The U-shaped half of a shackle that joins a trailer's safety chain to the towbar. Positions are along the pin's axis, from the face under its collar.

- Pin: 11.11 mm shank, 46 mm long, 7/16-14 UNC thread from 31 mm to the tip; 16 mm collar. Fingers screw it in. It should slide freely until the thread starts, and its tip should come through.
- Chain: a link of 8 mm wire hangs on the pin between the ears.
- Towbar eye: 30 mm hole, 12 mm plate, 15 mm of metal round the hole. The body is threaded through it on every trip.
- Pull between pin and eye: 7.9 kN without yielding, 15.7 kN without breaking.
- Space for a load rating; easy to see; outdoors in road salt.
- Yearly need: 100,000.

The eye's rim is 19.2 mm across its diagonal, so a 22.5 mm jaw takes it at any angle. Ears 25 mm across pass the 30 mm hole.

I choose 42CrMo4 at 33 HRC, yielding at about 850 MPa. At 15.7 kN the crown sees at most 7.85 kN × 17 mm = 133 N·m. A 10.5 mm bow, less a 0.7 mm flat on each face for the rating, holds 160.

Drop forging suits the volume. The body lies flat in the dies: the round bow gives its own draft, the ear faces slope 8 degrees, and 7 mm blends lead into the legs.

Seat, plain hole and thread are then cut in line. The 11.8 mm hole leaves 0.69 mm for the pin, enough to slide even when both are coated. Only the far ear is tapped, over 11.5 mm, and the tip stands 1.1 mm out. The seat is cut 0.6 mm deep, to give the collar a flat face. An orange powder coat covers all but the thread.

The part in FreeCAD (millimetres):

```python
"""Shackle body.

The origin is on the pin's axis, midway between the ears, and +X points to the tapped ear.
The face under the pin's collar is at x = SEAT_X = -22.15.
"""

from math import cos, radians, sin, tan

import FreeCAD as App
import Part
from FreeCAD import Vector

BOW_D = 10.5
JAW = 22.5
EAR_D, EAR_T = 25, 11.5  # thickness beside the hole
EAR_RIM, EAR_DRAFT, EAR_BLEND = 5.5, 8, 7
EAR_X = (JAW + EAR_T) / 2
LEG = 31  # pin axis to the centre of the crown
BAND_DEPTH, BAND_START = 0.7, 15  # flat band round the bow
EAR_HOLE = 11.8  # plain, beside the pin's head
SEAT_D, SEAT_DEPTH = 20, 0.6  # spot face under the collar
SEAT_X = -JAW / 2 - EAR_T + SEAT_DEPTH
PIN_D = 11.11

ORIGIN = Vector(0, 0, 0)
X_AXIS = Vector(1, 0, 0)
Z_AXIS = Vector(0, 0, 1)


def shackle_form():
    """The bow and its two ears, without holes; the pin's axis is X."""
    start, end = Vector(-EAR_X, 0, 0), Vector(EAR_X, 0, 0)
    crown_start, crown_end = Vector(-EAR_X, -LEG, 0), Vector(EAR_X, -LEG, 0)
    path = Part.Wire([
        Part.LineSegment(start, crown_start).toShape(),
        Part.Arc(crown_start, Vector(0, -LEG - EAR_X, 0), crown_end).toShape(),
        Part.LineSegment(crown_end, end).toShape(),
    ])
    circle = Part.makeCircle(BOW_D / 2).rotated(ORIGIN, X_AXIS, 90).translated(start)
    bow = path.makePipeShell([Part.Wire([circle])], True, False)

    rim_x = EAR_RIM * cos(radians(EAR_DRAFT))
    rim_y = EAR_D / 2 - EAR_RIM + EAR_RIM * sin(radians(EAR_DRAFT))
    foot_x = rim_x + rim_y * tan(radians(EAR_DRAFT))
    foot_in, foot_out = Vector(EAR_X - foot_x, 0, 0), Vector(EAR_X + foot_x, 0, 0)
    rim_in, rim_out = Vector(EAR_X - rim_x, rim_y, 0), Vector(EAR_X + rim_x, rim_y, 0)
    profile = Part.Wire([
        Part.LineSegment(foot_in, rim_in).toShape(),
        Part.Arc(rim_in, Vector(EAR_X, EAR_D / 2, 0), rim_out).toShape(),
        Part.LineSegment(rim_out, foot_out).toShape(),
        Part.LineSegment(foot_out, foot_in).toShape(),
    ])
    ear = Part.Face(profile).revolve(ORIGIN, X_AXIS, 360)

    # blend the legs into the ears
    body = bow.fuse(ear).fuse(ear.mirror(ORIGIN, X_AXIS)).removeSplitter()
    joints = [e for e in body.Edges if -EAR_D / 2 < e.BoundBox.Center.y < -EAR_D / 4]
    body = body.makeFillet(EAR_BLEND, joints)

    flat = BOW_D / 2 - BAND_DEPTH
    outline = Part.makePolygon([
        Vector(-2 * EAR_X, -BAND_START, flat),
        Vector(-2 * EAR_X, -BAND_START + 1, flat + 1),
        Vector(-2 * EAR_X, -BAND_START - 2 * LEG, flat + 1),
        Vector(-2 * EAR_X, -BAND_START - 2 * LEG, flat),
        Vector(-2 * EAR_X, -BAND_START, flat),
    ])
    band = Part.Face(outline).extrude(Vector(4 * EAR_X, 0, 0))
    return body.cut(band).cut(band.mirror(ORIGIN, Z_AXIS))


seat = Part.makeCylinder(SEAT_D / 2, EAR_T, Vector(SEAT_X, 0, 0), -X_AXIS)
ear_hole = Part.makeCylinder(EAR_HOLE / 2, 2 * EAR_X, ORIGIN, -X_AXIS)
pin_hole = Part.makeCylinder(PIN_D / 2, 2 * EAR_X, ORIGIN, X_AXIS)  # tapped 7/16-14 UNC

result = shackle_form().cut(seat).cut(ear_hole).cut(pin_hole)
Part.show(result)
```
